Under the nose of a 3.5 kg cleaning robot, a swivelling fork needs a roller that runs on hard floors and rugs at 0.3 m/s. It turns on a fixed, nickel-plated steel axle of 3 mm, 11 mm above the floor, between cheeks at least 16.8 mm apart; the head of the swivel stem comes within 12.8 mm of the axle's centre. The load is up to 18 N, with sand, hair and some water about. The fork swivels under load each time the robot turns. Yearly need: 100,000.

The axle height fixes the diameter at 22 mm, which passes the stem's head with 1.8 mm to spare. I make the roller 16 mm wide, so it stays free between the cheeks.

Acetal runs dry on steel. The bore is 3.2 mm and uses the full width, so 18 N gives 18 / (3 x 16) = 0.4 MPa, which is low enough to do without a bush or grease.

The tread is crowned: 22 mm in the middle and 19 mm at the edges. On a hard floor it then touches near its centre and scrubs less when the fork swivels. The crown is also where the two mould halves part.

A solid roller would be thick and sink as it cools. A ring-shaped recess 6.8 mm deep in each face leaves a hub, a rim and a 2.4 mm web between them. The gate sits on the hub, away from the tread.

The model, in CadQuery:

```python
"""Caster roller."""

import math

import cadquery as cq

DRAFT = 0.6
SIDES = (1, -1)
CASTER_D = 22
CASTER_W = 16
CASTER_AXLE_D = 3


def spin(section):
    """Revolves a section in (r, z) about z."""
    return section.close().revolve(360, (0, 0), (0, 1))


def pocket(inner, outer, start, end, draft=DRAFT):
    """A moulded ring pocket, full size at start and narrowing by the draft to end."""
    t = abs(end - start) * math.tan(math.radians(draft))
    return spin(
        cq.Workplane("XZ").polyline(
            [
                (inner / 2, start),
                (outer / 2, start),
                (outer / 2 - t, end),
                (inner / 2 + t, end),
            ]
        )
    )


a, r, bore = CASTER_W / 2, CASTER_D / 2, CASTER_AXLE_D / 2 + 0.1

roller = spin(
    cq.Workplane("XZ")
    .moveTo(r - 1.5, -a)
    .threePointArc((r, 0), (r - 1.5, a))
    .lineTo(bore, a)
    .lineTo(bore, -a)
)
for s in SIDES:
    roller = roller.cut(pocket(7, CASTER_D - 6.5, s * a, s * 1.2))

result = roller
```
